A drone's 70 L plastic tank hangs by a shoulder along each side. Each shoulder needs a support that spreads its load onto two load cells.

Datum: the corner where the flat underside of the shoulder meets the tank's upright lower wall; the corner has a 4 mm radius. The shoulder is about 300 mm long at its outer edge. The cells stand under it, 17 mm outboard of the wall and 220 mm apart. Near the wall its flat reaches 58.5 mm ahead of the front cell and 49 mm behind the rear one; the wall itself runs on to 72 mm behind. Each cell has an 8 mm button, 2 mm high, and an M5 screw through it. Above each cell a flanged insert, 20 mm across, stands 1 mm proud of the shoulder and takes the screw.

A frame beam runs 6 mm outboard of the lower wall, below the cells, and mustn't be touched, or the weighing is false. Outboard there is room for 35 mm, and up to 6 mm between cell and shoulder. A 3 g landing puts 1,125 N on each side. It gets wet with chemicals. 40,000 a year, one design for both sides.

The plastic wants support close to its lower wall, from which the liquid hangs. An angle does that: its heel, rounded to 4 mm, lies in the corner and its flat carries the shoulder. The section is constant, so I saw it from a 6061-T6 extrusion. It is painted once it is drilled and its ends are rounded, since spray chemicals can pit bare aluminium.

The flat is 30.7 mm wide and 4 mm thick. A leg 2.5 mm thick reaches 24 mm down beside the wall and gives most of the stiffness. It still clears the beam by 3.2 mm. Between the cells the 3 g load bends it with about 20 N m. On 375 mm3 that is 53 MPa, somewhat more because the angle bends askew, against a yield of 240.

It is 340 mm long, so both sawn ends lie beyond the shoulder's flat, but near the wall the front one does so by only 1.5 mm, and the leg's rear end still faces the wall, 0.3 mm away. Left sharp, these ends could cut into the plastic, so their edges are rounded all round to 0.8 mm, just under the section's own 1 mm corners. At each cell a 20.6 mm recess, 1 mm deep, takes the insert's rim, and a 5.5 mm hole passes the screw alone. An 8.3 mm hole, wide enough for the button, would let the rail down onto the cell's fixed body: the button would carry nothing and the weighing would be false. With the smaller hole the rail stands on the buttons, 2 mm clear of the cells, and with its own 4 mm just fills the 6 mm allowed. These seats are symmetrical about the middle, so one rail fits either side.

The model, in CadQuery:

```python
"""Tank rail. Carries a shoulder over its whole length, and runs on past its flat.

The origin lies on the rail's top, midway between the two cells and in line with them, so 17 mm outboard of the tank's lower wall; x points outboard, z up.
"""

import cadquery as cq

BEAM_OUT = 222
CELL_STATIONS = (-90, 130)
RAIL_L, RAIL_T, RAIL_LEG, RAIL_PLAY = 340, 4, (2.5, 24), 0.3  # the tank's shoulders lie on two rails, each on two load cells
TANK_SEAM = 4
TANK_WALL = 191  # the tank's lower wall

INSERT_RIM_D = 20
INSERT_RIM = 1
CELL_X = 208
RAIL_STATION = sum(CELL_STATIONS) / 2
RAIL_SEATS = [(0, s - RAIL_STATION) for s in CELL_STATIONS]
RAIL_RECESS, RAIL_HOLE = INSERT_RIM_D + 0.6, 5.5  # for an insert's rim and its M5 screw; too small for a load cell's button, on which the rail stands
RAIL_ROUND = 0.8  # on the sawn ends, so that they don't cut the tank; less than the section's own corners of 1


def rail_bar():
    """An angle whose round heel lies in the corner between the tank's shoulder and its lower wall; its leg backs that wall, clear of the side beam."""
    heel, toe, (thick, deep) = TANK_WALL + RAIL_PLAY - CELL_X, BEAM_OUT - CELL_X, RAIL_LEG
    return (
        cq.Workplane("XZ")
        .polyline([(heel, 0), (heel, -deep), (heel + thick, -deep), (heel + thick, -RAIL_T), (toe, -RAIL_T), (toe, 0)])
        .close()
        .extrude(RAIL_L / 2, both=True)
        .edges("|Y and (>X or <Z)")
        .fillet(1)
        .edges("|Y and <X and >Z")
        .fillet(TANK_SEAM)
        .edges(cq.selectors.NearestToPointSelector((heel + thick, 0, -RAIL_T)))
        .fillet(2)
    )


result = (
    rail_bar()
    .faces("<Y or >Y")
    .edges()
    .fillet(RAIL_ROUND)
    .faces(">Z")
    .workplane(origin=(0, 0, 0))
    .pushPoints(RAIL_SEATS)
    .cboreHole(RAIL_HOLE, RAIL_RECESS, INSERT_RIM)
)
```
